- Closes the front and top of a screwdriving machine's moving head. The operator looks straight at it.
- Datum: x from the head's middle, y rearward from the machine's front edge, z above the bench.
- Two side sheets, cut to suit its outline, have inner faces at x ±42.5.
- Inside: a mounting plate 84.2 mm wide, z 357 to 735; a spring post whose front is at y 297; a shaft support reaching y 332.5 at z 708.
- Back panel: outer face at y 481.5, top at z 738.2.
- Outside: the screwdriver's rear side runs up and down at y 290.
- Arms up to 29 mm wide join the driver to the slide inside, and rise to z 507.
- The driver's 6 mm cord arches over, through y 297, z 740 and y 344, z 756.
- Loads: handling only. 200 a year.

Only 7 mm lie between the driver outside and the spring post inside. A flat front of 1.5 mm sheet at y 293 leaves 3 mm to the driver and 2.5 to the post. A moulded cover would want more wall than that, and a tool, for 200 pieces a year.

So the hood is one strip of DC01, 85 mm wide, laser-cut and rolled once to run from the front over the top. It is welded between the side sheets and coated with them. The outside radius is 58 mm. A square corner would stand right in the cord's path; the curve leaves the cord about 18 mm there and still clears the shaft support.

The window is open at the bottom, so the hood can be lowered over the arms. It is 58 mm wide, 14.5 clear on each side of them, and ends at z 535, 28 mm above their highest point. Its edges are broken before coating, since hands reach in there.

CAD program (build123d, mm):

```python
"""Hood. Front and top of the head in one rolled strip."""

import math
from build123d import *

SHEET = 1.5
HEAD_HALF, HEAD_Y, HEAD_Z, HEAD_R = 44, (293, 372, 482), (357, 548, 740), 58
HEAD_IN = HEAD_HALF - SHEET
WINDOW_X, WINDOW_Z = 29, 535
CUT = Mode.SUBTRACT


def across(x):
    return Plane.YZ.offset(x)


def upright(y):
    return Plane.XZ.offset(-y)


def outline(plane, corners):
    """A polygon; a third number rounds that corner."""
    with BuildSketch(plane) as sketch:
        with BuildLine():
            Polyline(*[c[:2] for c in corners], close=True)
        make_face()
        for corner in corners:
            if len(corner) == 3 and corner[2]:
                fillet(sketch.vertices().sort_by_distance((*corner[:2], 0))[0], corner[2])
    return sketch.sketch


def oblong(x0, x1, y0, y1, r=0):
    return [(x0, y0, r), (x1, y0, r), (x1, y1, r), (x0, y1, r)]


def prism(plane, corners, amount, mode=Mode.ADD, taper=0):
    extrude(outline(plane, corners), abs(amount), dir=plane.z_dir * math.copysign(1, amount), taper=taper, mode=mode)


(front, _, rear), (low, _, top) = HEAD_Y, HEAD_Z
with BuildPart() as p:
    prism(across(-HEAD_IN), [(front, low), (front, top, HEAD_R), (rear, top), (rear, top - SHEET),
                             (front + SHEET, top - SHEET, HEAD_R - SHEET), (front + SHEET, low)], 2 * HEAD_IN)
    prism(upright(front), oblong(-WINDOW_X, WINDOW_X, low - 10, WINDOW_Z, 4), -SHEET, CUT)

result = p.part
```
